- Stop and centring point for a lift that swings like a gate on a rebar robot.
- The swinging arm is 16 thick and its underside is 15.6 above the deck. It passes over this block 62 mm from its pivot and must be stopped at 3.5° to either side.
- Two spring plungers, M10 thread, 25 long with 5 of stroke, face each other level, 26 above the deck. Their pins touch the arm's sides at rest; they are set by screwing and then locked.
- Deck: two M5 threads 14 apart, across the arm's length, under the arm's middle.
- Worst load: the tool's jaw, 242 from the pivot, is forced sideways with 430 N.
- Open to cement dust and splashes. 120 a year.

One U-shaped block can both hold the plungers and stop the arm, so the stops and the centre can't drift apart. It is sawn from 6061 flat bar, 50 x 20 x 36 high, and only the gap is milled.

The gap sets the angle. The arm touches first at the block's far edge, 72 mm from the pivot, so the gap is 16 / cos 3.5° + 2 x 72 x tan 3.5° = 24.8 mm. That leaves ears of 12.6 mm.

On the stop an ear takes 430 x 242 / 72 = 1,445 N. Even at the ear's top, 27 mm above the floor, that is 39 N m and about 74 MPa at the root. The ears also give the M10 plungers over a diameter of thread, tapped in line through both.

The floor is 9 thick, so a 5 mm screw head on it passes 1.6 mm under the arm.

The model, in FreeCAD:

```python
"""Float block. Its ears carry the centring plungers and stop the swing arm."""

import math
import FreeCAD as App
import Part
from FreeCAD import Vector

CLEAR = {3: 3.4, 4: 4.5, 5: 5.5, 6: 6.6, 8: 8.4}  # ISO 273 clearance holes
PLUNGER_D = 10
SWING = 3.5
SWING_T = 16
FLOAT_R, FLOAT_BLOCK, FLOAT_FLOOR, FLOAT_SCREWS, CENTRING_Z = 62, (50, 20, 36), 9, (-7, 7), 26
FLOAT_GAP = SWING_T / math.cos(math.radians(SWING)) + (2 * FLOAT_R + FLOAT_BLOCK[1]) * math.tan(math.radians(SWING))  # between the block's ears, which are the stops

long, wide, high = FLOAT_BLOCK
block = Part.makeBox(long, wide, high, Vector(-long / 2, -wide / 2, 0))
gap = Part.makeBox(FLOAT_GAP, wide, high, Vector(-FLOAT_GAP / 2, -wide / 2, FLOAT_FLOOR))
block = block.cut(gap)

holes = [Part.makeCylinder(PLUNGER_D / 2, long, Vector(-long / 2, 0, CENTRING_Z), Vector(1, 0, 0))]
holes += [Part.makeCylinder(CLEAR[5] / 2, FLOAT_FLOOR, Vector(x, 0, 0)) for x in FLOAT_SCREWS]
for hole in holes:
    block = block.cut(hole)

result = block.removeSplitter()
Part.show(result)
```
